Students should be able to see under the controller board of a teaching robot while it stands safely above the deck. The board is 101.6 × 53.3 mm; from its corner, along and across, its screw holes lie at 14/2.5, 66/35.6 and 96.5/2.5 mm, it may also rest at 15.2/50.8 and 90.2/50.8, and its underside belongs 11.4 mm above the deck. The deck offers M3 threads, 4 mm deep, at −6.5/3 and 97/59.8. Metal rails limit the length at −14.5 and 104.5 mm. Board and plug-on shield weigh about 60 g, which a knock at 152 m/s² turns into 9 N. Five holders are needed a year.

A tray with five bosses answers this, printed floor down in clear PETG and filled solid so that light passes. Students look in from the side, over the rim; its printed layers let light in but blur what lies behind them. Two windows in the 2 mm floor save plastic; they lie on the deck and add nothing to the view.

The bosses are 6.5 mm across and rise to 11.4 mm. Three have 2.3 mm pilot holes for 2.9 mm tapping screws, which need no inserts; the other two only support the far edge when a shield is pressed on. The 9 N of a knock is shared by three screws and is no concern.

The rim stops at 9 mm, so 2.4 mm stays open under the board. It adds 2.5 mm to each side of the board's outline and so just passes the rail, with 0.4 mm to spare. Two ears at opposite corners reach the deck's threads. An M3 × 6 screw through the 2 mm floor fills their 4 mm. The rim's one end has notches and two flutes.

The part in CadQuery (millimetres):

```python
"""Board holder. Clear tray that carries the Arduino on five bosses."""

import math

import cadquery as cq

M3_CLEAR = 3.4
PILOT_29 = 2.3
MEGA_L = 101.6
MEGA_W = 53.3
MEGA_RISE = 11.4
MEGA_HOLES = [(14, 2.5), (66, 35.6), (96.5, 2.5)]
MEGA_RESTS = [(15.2, 50.8), (90.2, 50.8)]
HOLDER_RIM, HOLDER_FOOT, HOLDER_H = 2.5, 2, 9
HOLDER_EARS = [(-6.5, 3), (97, MEGA_W + 6.5)]
STANDING = (True, True, False)


def rounded_block(length, width, height, radius, at, z0=0):
    """Upright blocks with rounded corners, centred on the given points."""
    return (
        cq.Workplane("XY", origin=(0, 0, z0))
        .pushPoints(at)
        .box(length, width, height, centered=STANDING)
        .edges("|Z")
        .fillet(radius)
    )


def boss(d, z0, z1, at):
    """Upright cylinders between two heights."""
    return cq.Workplane("XY", origin=(0, 0, z0)).pushPoints(at).circle(d / 2).extrude(z1 - z0)


middle = [(MEGA_L / 2, MEGA_W / 2)]
holder = rounded_block(MEGA_L + 2 * HOLDER_RIM, MEGA_W + 2 * HOLDER_RIM, HOLDER_H, 3, middle)
holder = holder.cut(rounded_block(MEGA_L, MEGA_W, HOLDER_H, 1, middle, HOLDER_FOOT))

# windows in the floor
for x0, x1 in [(20, 60), (72, 90)]:
    holder = holder.cut(
        cq.Workplane("XY", origin=(x0, 7, 0)).box(x1 - x0, MEGA_W - 14, HOLDER_FOOT, centered=False)
    )

holder = holder.union(rounded_block(8.5, 8.5, HOLDER_FOOT, 2, HOLDER_EARS))
for x, y in [
    (HOLDER_EARS[0][0] + 4, HOLDER_EARS[0][1]),
    (HOLDER_EARS[1][0], HOLDER_EARS[1][1] - 4),
]:
    holder = holder.union(
        cq.Workplane("XY", origin=(x, y, 0)).box(8.5, 8.5, HOLDER_FOOT, centered=STANDING)
    )

holder = (
    holder.union(boss(6.5, HOLDER_FOOT, MEGA_RISE, MEGA_HOLES + MEGA_RESTS))
    .cut(boss(PILOT_29, HOLDER_FOOT, MEGA_RISE, MEGA_HOLES))
    .cut(boss(M3_CLEAR, 0, HOLDER_FOOT, HOLDER_EARS))
)

# notches in the rim at the end near x = 0
notches = (
    cq.Workplane("YZ")
    .center(22, HOLDER_H)
    .rarray(5, 1, 6, 1)
    .rect(2.5, 4)
    .extrude(-HOLDER_RIM)
)
holder = holder.cut(notches)

# two flutes along the outside of the same end
flutes = (
    cq.Workplane("XZ", origin=(0, 9, 0))
    .pushPoints([(-HOLDER_RIM, 2.5), (-HOLDER_RIM, 5)])
    .polygon(4, 0.8 * math.sqrt(2))
    .extrude(11 - MEGA_W)
)
holder = holder.cut(flutes)

result = holder
```
